A water cannon slews 30° each way, driven through a spur gear on its hollow spindle. Design this gear, which must also provide the end stops. 120 a year.

- **Pinion:** module 2, 17 teeth, 20°, 17 mm wide, axis 70 mm from the spindle's, at 0°.
- **Spindle:** 79.98 mm in diameter, two opposite keys 6 mm wide and 1.5 mm proud at 0° and 180°. Its 86 mm collar presses on the gear at height 42 mm.
- **Bearing:** the gear presses in turn on an inner ring, 86.4 mm outside, at height 26 mm. The ring around it stands still.
- **Case:** a pocket 112 mm across with its floor at 29 mm and a 94 mm hole in the floor around the spindle. A fixed block stands in it from 46 mm radius outward, between 226° and 242° when the cannon points ahead.

The torque is 60 N·m, 120 at peak and against the stops. The case is greased and closed.

A centre distance of 70 mm at module 2 makes 70 teeth in all, so the gear has 53. Its 110 mm tips clear the pocket by 1 mm.

At peak, 120 N·m on a 53 mm radius puts 2.3 kN on a tooth. With 12 mm of face that is about 230 MPa at the root, which calls for 42CrMo4. The blank is turned, hobbed and broached, the notch for the stops is milled, and the gear is then zinc plated.

The teeth lie from 30 to 42 mm, just above the floor. Below them an 86 mm hub reaches down to 26 mm and touches only the turning ring. The 80.06 mm bore slides over the spindle; two keyways carry the torque.

For the stops, teeth are cut away from 194° to 275°, down to 44 mm radius, so the block passes with 2 mm to spare. The notch ends in tooth gaps and leaves no sliver of a tooth. It meets the block at 32° and 33°, just past the working range.

The model, in build123d:

```python
"""Slew gear."""

import math
from build123d import *

CASE_R = 73
SWIVEL_M = 2
SWIVEL_TEETH = 53
KEY_PLAY = 0.06  # a hub's keyway is D10
ON = (Align.CENTER, Align.CENTER, Align.MIN)


def polar(r, angle):
    return r * math.cos(math.radians(angle)), r * math.sin(math.radians(angle))


def half(*corners):
    """The half section of a turned piece, on XZ, from corners (diameter, z) or (diameter, z, chamfer)."""
    points, broken = [Vector(c[0] / 2, 0, c[1]) for c in corners], []
    for k, (p, corner) in enumerate(zip(points, corners)):
        sides = (points[k - 1], points[(k + 1) % len(points)])
        broken += [p + (q - p).normalized() * corner[2] for q in sides] if corner[2:] else [p]
    return Face(Wire.make_polygon(broken))


def sector(inner, outer, start, end):
    """The part of a ring between two angles."""
    return Face(Wire([*(Edge.make_three_point_arc(*[polar(r, a) for a in (start, (start + end) / 2, end)]) for r in (inner, outer)),
                      *(Edge.make_line(polar(inner, a), polar(outer, a)) for a in (start, end))]))


def involute_teeth(module, teeth):
    """A spur gear's outline, 20 degrees, with a tooth on +x and a tenth of the module in backlash per pair."""
    pitch, roll = module * teeth / 2, lambda a: math.tan(a) - a
    base, root, tip = pitch * math.cos(math.radians(20)), pitch - 1.25 * module, pitch + module
    thick = (math.pi / 2 - 0.05) * module / (2 * pitch) + roll(math.radians(20))
    start, edges = max(base, root + 0.3 * module), []
    flank = [(r, math.degrees(thick - roll(math.acos(base / r)))) for r in (start, (2 * start + tip) / 3, tip)]
    foot = flank[0][1] + math.degrees(0.1 * module / root)
    for k in range(teeth):
        at = lambda r, a: Vector(polar(r, a + 360 * k / teeth))
        edges += [Edge.make_line(at(root, -foot), at(start, -flank[0][1])),
                  Edge.make_three_point_arc(*[at(r, -a) for r, a in flank]),
                  Edge.make_three_point_arc(*[at(tip, s * flank[2][1]) for s in (-1, 0, 1)]),
                  Edge.make_three_point_arc(*[at(r, a) for r, a in flank[::-1]]),
                  Edge.make_line(at(start, flank[0][1]), at(root, foot)),
                  Edge.make_three_point_arc(at(root, foot), at(root, 180 / teeth), at(root, 360 / teeth - foot))]
    return Face(Wire(edges))


def facing(point, way, x=None):
    """A place whose z points the given way."""
    return Plane(origin=point, x_dir=x, z_dir=way).location


def keyway(bore, width, depth, count=1):
    """Broached keyways right through, the first on +x."""
    with BuildSketch() as slot:
        with PolarLocations(0, count):
            Rectangle(bore / 2 + depth, width + KEY_PLAY, align=(Align.MIN, Align.CENTER))
    extrude(slot.sketch, 100, both=True, mode=Mode.SUBTRACT)


def key_place(d, z, depth):
    """The floor of a keyseat on the +x side of a shaft."""
    return facing((d / 2 - depth, 0, z), (1, 0, 0), (0, 0, 1))


SWIVEL_GEAR = (26, 30, 42)
SWIVEL_KEYS = [Rot(0, 0, angle) * key_place(80, 34, 2.5) for angle in (0, 180)]
NOTCH_R = 44
SLEW_NOTCH, ELEVATION_NOTCH = ([(k + 0.5) * 360 / SWIVEL_TEETH for k in gaps] for gaps in ((28, 40), (32, 48)))


def stop_notch(span):
    with BuildSketch() as notch:
        add(sector(NOTCH_R, CASE_R, *span))
        fillet(notch.vertices(), 3.2)
    return notch.sketch


span = SLEW_NOTCH

hub, teeth, face = SWIVEL_GEAR
bore = 80.06  # F8: it slides over the bearings' seat
with BuildPart() as gear:
    with BuildSketch(Plane.XY.offset(teeth)):
        add(involute_teeth(SWIVEL_M, SWIVEL_TEETH))
        add(stop_notch(span), mode=Mode.SUBTRACT)
    extrude(amount=face - teeth)
    with Locations((0, 0, hub)):
        Cylinder(43, teeth - hub, align=ON)
    revolve(half((0, hub), (81, hub), (bore, hub + 0.5), (bore, face - 0.5), (81, face), (0, face)), Axis.Z, mode=Mode.SUBTRACT)
    keyway(80, 6, 1.7, len(SWIVEL_KEYS))

result = gear.part
```
